A drying chamber at 250 °C stands on four steel feet above a painted base frame. A pad under each foot must carry the load and hold back the heat.

Datum: the top of the base tube, at the bolt's axis.

- Base tube: 40 mm wide. An M8 insert is set in it, whose head is 16 mm in diameter and stands 1.5 mm proud.
- Foot: a stainless tube 40 mm wide, its underside 9.5 mm above the datum. An M8 bolt passes through foot and pad into the insert.
- The rear feet slide up to 3 mm when the chamber grows; the pads must stay in place.
- Load: chamber and goods weigh about 400 kg. If they rest on two feet, each pad carries 2 kN.
- The foot's temperature at the pad is not yet known.
- 600 a year.

Metal would carry 2 kN easily but lead the chamber's heat straight into the painted frame. I use GPO-3, a glass-reinforced polyester laminate that conducts about 0.3 W/mK. With 100 K across the pad, some 4 W pass through it: 0.3 × 0.00137 m² / 0.0095 m × 100. The bolt adds to this.

The pad is a square of 40 × 40, as wide as the tubes, and 9.5 thick to fill the gap. The foot's rounded edges leave roughly 10 cm² in contact, so the pressure is 2 MPa, little for such a laminate.

The bolt hole is 17 mm wide. It drops over the insert's head, so the load rests on the tube and not on the insert. The head also keeps the pad in place while a rear foot slides on it.

The pads are sawn from board and drilled. Polyester laminate stands about 130 °C for long periods, so the foot's temperature must be measured on the first oven.

CAD program (OpenSCAD, mm):

```openscad
// Foot pad.

$fn = 96;

T = 1.5;  // sheets that carry
HEIGHT = 1200;
Z0 = 100;  // height of the casters
ZC = Z0 + HEIGHT / 2;
CASTER_SEAT_T = 10;
BOX = 40;
BASE_Z = Z0 + T + CASTER_SEAT_T + BOX / 2;
BASE_TOP = BASE_Z + BOX / 2;
ROOM_H = 902;
WALL = 3;
SHELL_H = ROOM_H + 2 * WALL;
HOOP_H = 55;
FOOT_H = 30;
FOOT_PAD_T = ZC - SHELL_H / 2 - HOOP_H - FOOT_H - BASE_TOP;
FOOT_PAD_HOLE = 17;  // it sits over the rivet nut's head

module pad() {
    linear_extrude(FOOT_PAD_T)
        difference() {
            square(BOX, center = true);
            circle(d = FOOT_PAD_HOLE);
        }
}

pad();
```
